Please design one link of a robot's track; 53 identical links close into a loop, two loops per robot, 106,000 links a year.

Take the link's centreline and the line through its two hinges as datum. Hinges are 9.6 mm apart when taut. The hinge pin is 40 mm long under its head, 1.5 mm in diameter, with a knurled neck 1.68 mm across for the first 3 mm. The neck must grip in one link while the next link turns freely.

Wheels 30 mm in diameter run on the inner face. They and the sprocket consist of two discs, each 2.5 mm thick, their inner faces 8 mm either side of the centreline. Sprocket teeth are 3.1 mm wide at the foot and 3.1 mm high.

Peak pull is 16 N. Links fold up to 50 degrees round the wheels, run dry on carpet and hard floors, and must not wander sideways.

Dry hinges and this quantity point to moulded acetal. The mould parts through the pin holes, and a core from each side forms them.

Five knuckles on one edge interleave with four on the other, each 1.8 mm in radius, with 0.3 mm of room round them. The five-knuckle edge has a 1.6 mm hole that grips the pin's neck. The other has 1.75 mm, set in by 0.125 mm so the taut pitch stays 9.6 mm.

Two windows, 3.2 x 3.6 mm, lie 9.25 mm off centre and take the teeth with 0.5 mm to spare lengthwise. The wheels' rims cross them and dip only 0.11 mm. Two lugs, 3.5 mm high, run between the discs, 0.4 mm clear at the foot and 1.4 mm at the tip, so a stray link is centred before a tooth enters.

Outside, a cleat rises 4.2 mm above the pin line for grip on carpet, tapered for release and braced by ribs.

The part in build123d (millimetres):

```python
"""Track link. Pins at y = -PITCH / 2 (five knuckles) and +PITCH / 2 (four, under the cleat); the tread looks to +z."""

from build123d import *

SHEET = 2.5
PITCH = 9.6
LINK_W = 40
KNUCKLE_R = 1.8
KNUCKLE_PLAY = 0.3
TOOTH_ROWS = 18.5
KNUCKLE_PITCH = TOOTH_ROWS / 4
DISC_GAP = TOOTH_ROWS - SHEET  # between the two discs of every wheel and sprocket, so that one pair of lugs guides on all
TOOTH_WINDOW = (3.2, 3.6)
WINDOW_MOUTH = (3.3, 3.7)
CLEAT_H, CLEAT_L, CLEAT_TOP_L = 4.2, 35, 30
CLEAT_Y, CLEAT_T, CLEAT_TOP_T = 4.4, 1.8, 1.2
RIBS_X, RIB_T, RIB_H = (2.8, 6.4, 12.1, 15.3), 0.9, 3
WING_CUT, WING_RIM = 2.5, 0.9
LUG_PLAY, LUG_LEAD = 0.4, 1.4  # from a lug's foot and from its tip to the disc beside it; the slope centres the link before a tooth enters
LUG_H, LUG_FOOT, LUG_TIP = 3.5, (2.6, 4), (1.2, 1.2)
PIN_D, PIN_SEAT, PIN_PLAY = 1.5, 1.6, 0.25
PIN_HOLES = [(-PITCH / 2, PIN_SEAT), ((PITCH - PIN_PLAY) / 2, PIN_D + PIN_PLAY)]  # the running hole is set in, so that a taut track has the sprocket's pitch


def both(points):
    """A pattern's right half together with its mirror image."""
    return points + [(-x, y) for x, y in points if x]


def knuckles(count):
    return [(k - (count - 1) / 2) * 2 * KNUCKLE_PITCH for k in range(count)]


clear, gap = KNUCKLE_R + KNUCKLE_PLAY, KNUCKLE_PITCH + KNUCKLE_PLAY
corner = PITCH / 2 - clear
with BuildPart() as link:
    with BuildSketch(Plane.YZ):
        with GridLocations(PITCH, 0, 2, 1):
            Circle(KNUCKLE_R)
        Rectangle(PITCH, KNUCKLE_R, align=(Align.CENTER, Align.MAX))
    extrude(amount=LINK_W / 2, both=True)
    # Cleat, with sloping ends
    for z, length, thick in ((0, CLEAT_L, CLEAT_T), (CLEAT_H, CLEAT_TOP_L, CLEAT_TOP_T)):
        with BuildSketch(Plane.XY.offset(z)):
            with Locations((0, CLEAT_Y)):
                Rectangle(length, thick)
    loft()
    # Ribs that brace the cleat
    with BuildSketch(Plane.YZ, mode=Mode.PRIVATE) as rib:
        Polygon((-PITCH / 2 + clear, 0), (CLEAT_Y, 0), (CLEAT_Y, RIB_H), (CLEAT_Y - CLEAT_T / 2, RIB_H), (-PITCH / 2 + clear, RIB_T), align=None)
    for x, _ in both([(x, 0) for x in RIBS_X]):
        extrude(Pos(x, 0, 0) * rib.sketch, RIB_T / 2, both=True)
    # Raised rims along the wings
    with BuildSketch():
        for s in (-1, 1):
            edge = [(LINK_W / 2, -PITCH / 2), (LINK_W / 2, corner - WING_CUT), (LINK_W / 2 - WING_CUT / 2, corner)]
            Polygon(*[(s * x, y) for x, y in edge + [(x - RIB_T, y) for x, y in edge[::-1]]][::s], align=None)
    extrude(amount=WING_RIM, dir=(0, 0, 1))
    # Room for the neighbours' knuckles
    with Locations(*[(x, -PITCH / 2, 0) for x in knuckles(4)], *[(x, PITCH / 2, 0) for x in knuckles(5)]):
        Box(gap, 2 * clear, 2 * clear, mode=Mode.SUBTRACT)
    with BuildSketch():
        for s in (-1, 1):
            Polygon((s * LINK_W / 2, corner), (s * (LINK_W / 2 - WING_CUT / 2), corner), (s * LINK_W / 2, corner - WING_CUT), align=None)
    extrude(amount=KNUCKLE_R, dir=(0, 0, -1), mode=Mode.SUBTRACT)
    # Windows for the sprocket's teeth
    for s in (-1, 1):
        for z, size in ((-KNUCKLE_R, WINDOW_MOUTH), (0, TOOTH_WINDOW)):
            with BuildSketch(Plane.XY.offset(z)):
                with Locations((s * TOOTH_ROWS / 2, 0)):
                    Rectangle(*size)
        loft(mode=Mode.SUBTRACT)
    # Guide lugs, which run between the discs of wheels and sprocket
    for s in (-1, 1):
        for z, size, play in ((-KNUCKLE_R, LUG_FOOT, LUG_PLAY), (-KNUCKLE_R - LUG_H, LUG_TIP, LUG_LEAD)):
            with BuildSketch(Plane.XY.offset(z)):
                with Locations((s * ((DISC_GAP - size[0]) / 2 - play), 0)):
                    Rectangle(*size)
        loft()
    with BuildSketch(Plane.YZ):
        for y, d in PIN_HOLES:
            with Locations((y, 0)):
                Circle(d / 2)
    extrude(amount=LINK_W, both=True, mode=Mode.SUBTRACT)

result = link.part
```
